- Closes the free end of a coolant feed pipe and holds the slit tube that surrounds it. With its screw out, the pipe is rodded and flushed from this end.
- Datum: the square-cut end of the feed pipe, which is 25 mm outside and 21 mm inside.
- Slit tube: its end disc is 3 mm thick with a 13.5 mm hole. The disc's inner face lies 12 mm beyond the pipe's end, and a collar of 25.5 mm bore and 6 mm depth reaches back from it. A ring of 25.2 mm bore, welded into the tube's other end, slides over this part and onto the pipe when the tube is fitted.
- Screw: a G1/4 plug with a 12 mm stud goes through the disc. Tightened, it must clamp the disc so that the slit tube cannot turn.
- Pressure: 2 bar, about 70 N on the end.
- Water with additive and fine swarf.
- 80 a year, two for each saw.

One small turned piece can be stopper, support and clamping face. It continues the pipe's 25 mm outside for 12 mm, so its end meets the disc and the disc's collar slides over it with 0.5 mm of play. Tightening the screw pinches the disc against this end face, and friction holds the aim.

A spigot of 20.8 mm enters the pipe by 4 mm and centres the plug for welding. The weld is dressed flush with the 25 mm outside, because the slit tube's ring passes over it with only 0.1 mm of room all round. Material is 304, to weld to the pipe and resist the coolant.

The G1/4 thread runs through all 16 mm. The screw loses 3 mm of its 12 mm in the disc and still has 9 mm of engagement. With the screw out, the through hole is the way in for a rod or hose. The part is turned, drilled and tapped from bar, then parted off.

The part in build123d (millimetres):

```python
"""Spray plug."""

from functools import cache
from build123d import *

SPRAY_D = 25
CURTAIN_HALF = 232
SHOULDER_R = 1
CORE_HALF = 220
G14 = (13.16, 1.337)


def broken(profile, edge):
    """The outline of (diameter, z) with its square outer corners chamfered."""
    points, out = [Vector(d / 2, z) for d, z in profile], []
    ring = list(zip(points[-1:] + points, points, points[1:] + points))
    sense = sum(at.cross(after).Z for _, at, after in ring)
    for before, at, after in ring:
        a, b = at - before, after - at
        square = at.X > 0 and a.cross(b).Z * sense > 0 and abs(a.dot(b)) < 1e-9 and min(a.length, b.length) > 3 * edge
        out += [at - a.normalized() * edge, at + b.normalized() * edge] if square else [at]
    return [(2 * v.X, v.Y) for v in out]


def turned(*profile, mode=Mode.ADD, edge=0, shoulders=()):
    """Revolves a closed outline of (diameter, z) about z; the inside corners named as shoulders get a radius."""
    with BuildSketch(Plane.XZ) as section:
        Polygon(*[(d / 2, z) for d, z in (broken(profile, edge) if edge else profile)], align=None)
        for d, z in shoulders:
            fillet(section.vertices().sort_by_distance((d / 2, z))[0], SHOULDER_R)
    revolve(section.sketch, Axis.Z, mode=mode)


SPRAY_PLUG_L = CURTAIN_HALF - CORE_HALF


@cache
def make_spray_plug():
    """The feed pipe is rodded and flushed through its thread."""
    with BuildPart() as p:
        turned((G14[0], -SPRAY_PLUG_L), (SPRAY_D, -SPRAY_PLUG_L), (SPRAY_D, 0), (SPRAY_D - 4.2, 0), (SPRAY_D - 4.2, 4), (G14[0], 4))
    return p.part


result = make_spray_plug()
```
